Inside a small servo, a brass wheel drives this pinion, which drives the next wheel. Heights are from the lower bush's thrust face.
- Two brass bushes, bore 2.00 mm, 1.8 mm long. One lies below z = 0, with solid plastic under it; the other starts at z = 7.0, with 0.4 mm of free depth behind it.
- Driven wheel: 34 teeth, module 0.4, 20 degrees, no profile shift, 8.79 mm away, z = 4.3 to 6.7. The ratio must be 34:9.
- The brass wheel's crown lies at z = 0.1 to 1.6 and is fitted from below. It must pass on 0.2 N m; its hole can be made to suit.
- At stall the teeth carry about 120 N. Free speed is about 775 rpm, in grease.
- 100,000 a year.

Nine teeth at module 0.4 leave a root circle of only 3.0 mm. A 2 mm bore would leave 0.5 mm of wall under a 120 N tooth load, so the pinion is solid and has its own journals.

A profile shift of 0.5 keeps so few teeth from being undercut, which needs at least (17 - 9) / 17 = 0.47. It also sets the centre distance of 8.79 mm.

The journals are 1.98 mm, a running fit in the bushes. If the upper one took the whole 120 N at 1.1 mm from its root, it would see 132 / 0.76 = 174 MPa, little for case-hardened steel. They are 1.5 and 2.1 mm long, as the bushes' depths allow.

For the first 1.6 mm the teeth are turned down from 4.7 to 4.2 mm. This stub presses into a matching toothed hole in the wheel, which stops on the shoulder. The stub stands 0.1 mm below the crown, so hard steel, not the wheel, takes the thrust. Blanks are turned, hobbed and hardened, then both journals are ground in one holding.

CAD program (build123d, mm):

```python
"""Pinion 2. Solid, with a ground journal at each end.

Here z = 0 is the lower journal's free end; the lower bush's thrust face is at z = 1.5.
"""

import functools
import math
from collections import namedtuple
from build123d import *

Gear = namedtuple("Gear", "module teeth shift tip thinning", defaults=[0.02])
PRESSURE_ANGLE = 20
PINION_2 = Gear(0.4, 9, 0.5, 4.7)


def involute(angle):
    return math.tan(angle) - angle


def root_d(gear):
    return gear.module * (gear.teeth - 2.5 + 2 * gear.shift)


BREAK = 0.1
TOOTH_CHAMFER = 0.15
GEAR_GAP = 0.4  # between gears that pass over each other: twice their end play
JOURNAL_D, LOWER_JOURNAL_L, UPPER_JOURNAL_L = 1.98, 1.5, 2.1  # pinion 2 is cut on its own shaft, which turns in two bushes
BUSH_FLANGE_T = 0.3
DECK_BOTTOM, DECK_T = -4, 1.5
DECK_FLOOR = DECK_BOTTOM + DECK_T
WHEEL_1_T, BRIM_T, WHEEL_3_T, OUTPUT_FACE = 1, 1.5, 2.4, 5.3
HAT_H = 4.9
CROWN_T = 1.5
GEAR_1_Z = DECK_FLOOR + BUSH_FLANGE_T
WHEEL_2_Z = OUTPUT_Z = GEAR_1_Z + WHEEL_1_T + GEAR_GAP
PINION_3_Z = WHEEL_2_Z + BRIM_T + GEAR_GAP
WHEEL_3_Z = PINION_3_Z + OUTPUT_FACE + GEAR_GAP
STUB_PROUD = 0.1  # the ends of pinions 2 and 3, not their wheels, bear on the bushes
GEAR_TOP = WHEEL_3_Z + WHEEL_3_T + STUB_PROUD
PINION_2_Z = WHEEL_2_Z + HAT_H - CROWN_T - STUB_PROUD
PINION_2_H = GEAR_TOP - PINION_2_Z
STUB_CUT = 0.25  # a pinion's teeth are turned down so far where they key into its wheel
UP = (Align.CENTER, Align.CENTER, Align.MIN)


def polar(radius, degrees):
    return radius * math.cos(math.radians(degrees)), radius * math.sin(math.radians(degrees))


def half_tooth(gear, radius):
    """Half the angle that an involute tooth takes up at this radius, in degrees."""
    pressure, pitch_r = math.radians(PRESSURE_ANGLE), gear.module * gear.teeth / 2
    there = math.acos(min(pitch_r * math.cos(pressure) / radius, 1))
    thickness = gear.module * (math.pi / 2 + 2 * gear.shift * math.tan(pressure)) - gear.thinning
    return math.degrees(thickness / (2 * pitch_r) + involute(pressure) - involute(there))


@functools.cache
def teeth(gear, root_play=0):
    """The outline of a spur gear, with a tooth on +x."""
    tip, root = gear.tip / 2, (root_d(gear) + root_play) / 2
    start = max(gear.module * gear.teeth / 2 * math.cos(math.radians(PRESSURE_ANGLE)), root)
    flank = [(r, half_tooth(gear, r)) for r in (start, (start + tip) / 2, tip)]
    left, right = ([polar(r, side * a) for r, a in flank] for side in (1, -1))
    with BuildSketch(mode=Mode.PRIVATE) as tooth:
        with BuildLine():
            Polyline(left[0], (0, 0), right[0])
            ThreePointArc(*right)
            ThreePointArc(right[2], (tip, 0), left[2])
            ThreePointArc(*left)
        make_face()
    with BuildSketch(mode=Mode.PRIVATE) as outline:
        Circle(root)
        with PolarLocations(0, gear.teeth):
            add(tooth.sketch)
    return outline.sketch


def stub_d(pinion):
    return pinion.tip - 2 * STUB_CUT


def pinion_teeth(gear, height, stub=0):
    """Turned down from z = 0 up to the shoulder that its wheel stops on; both ends are chamfered to find their way in."""
    tip, foot, beyond = gear.tip / 2, (stub_d(gear) if stub else gear.tip) / 2, gear.tip / 2 + TOOTH_CHAMFER
    with BuildPart(mode=Mode.PRIVATE) as pinion:
        extrude(teeth(gear), height)
        with BuildSketch(Plane.XZ):
            for radius, z, way in ((foot, 0, 1), (tip, height, -1)):
                Polygon((radius - TOOTH_CHAMFER, z), (beyond, z), (beyond, z + way * (beyond - radius + TOOTH_CHAMFER)), align=None)
            if stub:
                with Locations((foot, 0)):
                    Rectangle(beyond - foot, stub, align=Align.MIN)
        revolve(axis=Axis.Z, mode=Mode.SUBTRACT)
    return pinion.part


PINION_2_STUB = CROWN_T + STUB_PROUD
PINION_2_L = LOWER_JOURNAL_L + PINION_2_H + UPPER_JOURNAL_L

with BuildPart() as pinion:
    Cylinder(JOURNAL_D / 2, PINION_2_L, align=UP)
    chamfer(pinion.edges().filter_by(GeomType.CIRCLE), 2 * BREAK)
    with Locations((0, 0, LOWER_JOURNAL_L)):
        add(pinion_teeth(PINION_2, PINION_2_H, PINION_2_STUB))

result = pinion.part
```
